- Carries the slew brake's cylinder above a brake disc on a glass manipulator, and ties it to the jaw that reaches under the disc.
- Datum: slew axis, x negative to the rear.
- Cylinder: centred at (-200, 0), 92 mm square, four M8 screws on a 72 mm square. Its 30 mm shoe moves down through this part and needs guiding sideways.
- Jaw: 20 mm thick, on y = 0, meets the underside from x = -282 to -310.
- Support: two steel eyes, 64 mm outside and 32 mm tall, at (-115, ±105).
- Room: from 20 mm above the disc up to 47 mm, where a floor plate begins ahead of x = -150.
- Loads: 2,300 N lifting the cylinder away; 7 kN sideways at x = -260 when the arm hits its stop, taken by the jaw 47 mm below this part's underside.
- Indoors, glass dust. 60 a year.

The brake tries to open a C made of this plate and the jaw. At the jaw's inner edge the moment is 2300 × 82 mm = 189 Nm. The plate is 77 mm wide there, so 12 mm of thickness gives 103 MPa, comfortable for S355.

The stop asks more of it. Its push meets the jaw 53 mm below the middle of the plate and twists the same section with 7000 × 53 mm = 371 Nm. That is 112 MPa of shear, or 123 MPa with the push itself, equivalent to 213 MPa in tension. S355 yields at 355 MPa, so 12 mm holds this too, with a factor of 1.7.

Twelve millimetres also gives the M8 screws up to one and a half diameters of thread, so no nuts are needed on the disc side. It leaves 15 mm under the floor plate.

The outline is laser-cut. It is wide at the front, where the eyes stand 210 mm apart to take the stop's sideways load, and tapers toward the jaw. The eyes sit in round notches cut into the front corners, which locate them for welding. A 30.5 mm hole guides the shoe with 0.25 mm of play all round. The screw holes are tapped afterwards.

The model, in build123d:

```python
"""Caliper shelf."""

from collections import namedtuple
from build123d import *

NZ = (0, 0, -1)
UP, DOWN = (Align.CENTER, Align.CENTER, Align.MIN), (Align.CENTER, Align.CENTER, Align.MAX)
STOP_R = 260
STOP_EAR_D = 36
CAN_SCREWS = 72
SHELF_T = 12
SHOE_D = 30
SLEW_BRAKE_R = 200
JAW_THROAT = STOP_R + STOP_EAR_D / 2 + 4
JAW_BRIDGE = 28
CALIPER_BUSHES = ((-115, 105), (-115, -105))
CALIPER_EYE_D = 64
PITCH = {4: 0.7, 5: 0.8, 6: 1, 8: 1.25, 10: 1.5, 12: 1.75, 14: 2, 16: 2, 20: 1.5, 24: 2, 30: 2}


def square_of(w, h):
    return [(a * w / 2, b * h / 2) for a in (1, -1) for b in (1, -1)]


Bore = namedtuple("Bore", "kind at along d depth blind pitch sink", defaults=(False, 0, 0))


def drilled(points, z, d, depth, along=NZ, blind=False, sink=0):
    """Holes at points (x, y) on height z, or at points (x, y, z) if z is None."""
    return [Bore("drilled", p if z is None else (*p, z), along, d, depth, blind, 0, sink) for p in points]


def tapped(points, z, size, depth, along=NZ, blind=False):
    d, pitch = size if isinstance(size, tuple) else (size, PITCH[size])
    return [h._replace(kind="tapped", pitch=pitch) for h in drilled(points, z, d, depth, along, blind)]


def core_of(hole):
    """Diameter and depth of the drill under a hole."""
    return (round(hole.d - hole.pitch + 1e-6, 1) if hole.pitch else hole.d), hole.depth + 3 * hole.pitch * hole.blind


def drill(holes):
    for hole in holes:
        core, depth = core_of(hole)
        with Locations(Plane(hole.at, z_dir=hole.along)):
            Cylinder(hole.d / 2, hole.depth, align=UP, mode=Mode.SUBTRACT)
            if hole.sink:
                Cone(hole.sink / 2, 0, hole.sink / 2, align=UP, mode=Mode.SUBTRACT)
            if hole.kind == "bored":
                with Locations((0, 0, hole.depth)):
                    Cone(0, hole.sink / 2, hole.sink / 2, align=DOWN, mode=Mode.SUBTRACT)
            if hole.blind:
                Cylinder(core / 2, depth, align=UP, mode=Mode.SUBTRACT)
                with Locations((0, 0, depth)):
                    Cone(core / 2, 0, 0.3 * core, align=UP, mode=Mode.SUBTRACT)


def outline(*corners, plane=Plane.XY):
    """A sketch through corners (x, y) or (x, y, radius)."""
    if sum(a[0] * b[1] - a[1] * b[0] for a, b in zip(corners, corners[1:] + corners[:1])) < 0:
        corners = corners[::-1]
    with BuildSketch(plane) as sketch:
        Polygon(*[c[:2] for c in corners], align=None)
        for corner in corners:
            if len(corner) > 2:
                fillet(sketch.vertices().sort_by_distance((*corner[:2], 0))[0], corner[2])
    return sketch.sketch


def symmetric(*corners):
    """An outline from its corners on the +y side."""
    return outline(*corners, *[(c[0], -c[1], *c[2:]) for c in corners[::-1] if c[1]])


def pierce(points, d, t):
    """Laser-cut round holes."""
    with Locations(*points):
        Cylinder(d / 2, t, align=UP, mode=Mode.SUBTRACT)


def can_holes(x, y=0):
    """The cylinder's four screws, and the hole that guides its shoe."""
    return tapped([(x + dx, y + dy) for dx, dy in square_of(CAN_SCREWS, CAN_SCREWS)], SHELF_T, 8, SHELF_T) + drilled([(x, y)], SHELF_T, SHOE_D + 0.5, SHELF_T)


CALIPER_SHELF_HOLES = can_holes(-SLEW_BRAKE_R)

with BuildPart() as part:
    x, y = CALIPER_BUSHES[0]
    extrude(symmetric((x - 10, 40, 30), (x + 15, y - 20), (x - 20, y + 20), (-215, 50, 60), (-JAW_THROAT - JAW_BRIDGE - 8, 32, 15)), SHELF_T)
    pierce(CALIPER_BUSHES, CALIPER_EYE_D, SHELF_T)
    drill(CALIPER_SHELF_HOLES)

result = part.part
```
